Beneath the bow deck of a hovering underwater vehicle, the space round a vertical thruster's water duct should give lift to carry the batteries beside it, and also form the duct's wall. Two identical pieces, one vehicle's yearly need, stack to fill the 135 mm between floor and upper buoyancy. Measured from the axis of a 270 mm upright hull, the duct is 106 mm in diameter with its centre 232 mm away, a cross frame closes the space at 300 mm, and battery saddles stand 106 mm to either side of the centreline; each piece should lift at least 1.4 kg in fresh water, and keep doing so at 25 m.

Lift and a smooth duct come from the same solid, so I fill the space with rigid closed-cell foam of 150 kg/m³ and rout it to shape. Closed cells keep the water out at depth.

Each piece is 67.5 mm thick, half the height. It is 208 mm wide, which leaves 2 mm to the saddles on each side, and stops 0.5 mm short of the cross frame so that it can be lowered in.

A 136 mm radius clears the hull by 1 mm. The duct is cut straight through at 106 mm; its thinnest wall, toward the cross frame, is 14.5 mm.

What remains is about 28,100 mm² in plan, or 1.9 litres. At 0.85 kg of lift per litre, each piece gives 1.6 kg.

CAD program (build123d, mm):

```python
"""Wide tunnel block."""

from build123d import *

DOWN = (Align.CENTER, Align.CENTER, Align.MAX)
PLATE = 15
BAY = 300
FLOOR_Z, SHELF_Z, PLATFORM_Z, DECK_Z = 10, 153, 185, 225  # undersides
FLOOR_TOP, SHELF_TOP, PLATFORM_TOP, DECK_TOP = (z + PLATE for z in (FLOOR_Z, SHELF_Z, PLATFORM_Z, DECK_Z))
DECK_FROM, HULL_ROOM, DUCT_D, HEAVE_X = 100, 136, 106, 232
LEAD_W = 20  # open way of the heave thruster's cable
BLOCK_T = 65
BLOCK_PLAY = 0.5
TUNNEL_HALF = (104, 80)
BLOCK_Z = DECK_Z - BLOCK_T
TUNNEL_T = (BLOCK_Z - FLOOR_TOP) / 2


def rounded(corners, plane=Plane.XY):
    with BuildSketch(plane) as shape:
        with BuildLine():
            if any(r for x, y, r in corners):
                FilletPolyline(*[(x, y) for x, y, r in corners], radius=[r for x, y, r in corners], close=True)
            else:
                Polyline(*[(x, y) for x, y, r in corners], close=True)
        make_face()
    return shape.sketch


def rectangle(x0, x1, y0, y1, r):
    return rounded([(x0, y0, r), (x1, y0, r), (x1, y1, r), (x0, y1, r)])


def raise_plate(shape, thickness, mode=Mode.ADD, z=0):
    extrude(Pos(0, 0, z) * shape, thickness, dir=(0, 0, 1), mode=mode)


def bore(places, d, depth):
    with Locations(*places):
        Cylinder(d / 2, depth, align=DOWN, mode=Mode.SUBTRACT)


def hull_cut(thickness, lead_to=0):
    bore([Pos(0, 0, thickness)], 2 * HULL_ROOM, thickness)
    bore([Pos(HEAVE_X, 0, thickness)], DUCT_D, thickness)
    if lead_to:
        raise_plate(rectangle(DECK_FROM, lead_to, -LEAD_W / 2, LEAD_W / 2, 9), thickness, Mode.SUBTRACT)


half = TUNNEL_HALF[0]

with BuildPart() as foam:
    raise_plate(rectangle(DECK_FROM, BAY - BLOCK_PLAY, -half, half, 2), TUNNEL_T)
    hull_cut(TUNNEL_T)

result = foam.part
```
